Inside each hollow handle rod of a vacuum lifter works a push-button lock. Its return spring needs something to push against, and its lock cone needs a stop. That is this part's job, at the rod's rear end.

The rod's bore is 19 mm. Measured forward from its rear end:

- the spring, 12 mm outside, must bear on a face at 13 mm. The cone has a central pin of 9 mm that strikes the same face when the button is fully pressed.
- a vertical spring pin of 5 mm crosses the rod at 7 mm. The slider outside holds it too.

Nothing may stand out behind the rod's end, as that end runs up to a fixed block.

The spring, of 1.9 N/mm, is squeezed by up to 13 mm: 25 N. A hard thumb adds to that through the cone. Water can get in. 600 a year.

One face has to take both the spring and the cone's stop pin, so the plug is solid, with a flat front. It is turned from aluminium bar, which doesn't rust in the wet rod.

At 13 mm long it reaches from the spring's seat to the rod's end and finishes flush, so it can't hit the block behind. Its diameter of 18.8 mm leaves 0.2 mm in the bore: it pushes in by hand, and can be turned until its cross hole meets the rod's. Chamfers of 0.5 mm help it in.

The cross hole is 5 mm, 6 mm behind the front face. The spring pin is larger than that until it is driven in, so it grips the plug and needs no other fastening. In front of the hole 3.5 mm of metal remains to take the 25 N of the spring and the blows of the stop.

The part in CadQuery (millimetres):

```python
"""Rod plug. z = 0 is its front face, 13 mm inside the rod; z runs back to the rod's rear end."""

import cadquery as cq

HANDLE_D = 25
HANDLE_WALL = 3
HANDLE_BORE = HANDLE_D - 2 * HANDLE_WALL
MID_BLOCK = (-336, -300)
SLIDER = (MID_BLOCK[1], -255)
SLIDER_PIN_D = 5
PLUG_Y = -268
PLUG_PIN_Y = -262

pin_hole = (
    cq.Workplane("XZ", origin=(0, 0, PLUG_PIN_Y - PLUG_Y))
    .circle(SLIDER_PIN_D / 2)
    .extrude(HANDLE_D, both=True)
)

result = (
    cq.Workplane("XY")
    .circle((HANDLE_BORE - 0.2) / 2)
    .extrude(SLIDER[1] - PLUG_Y)
    .edges("%CIRCLE")
    .chamfer(0.5)
    .cut(pin_hole)
)
```
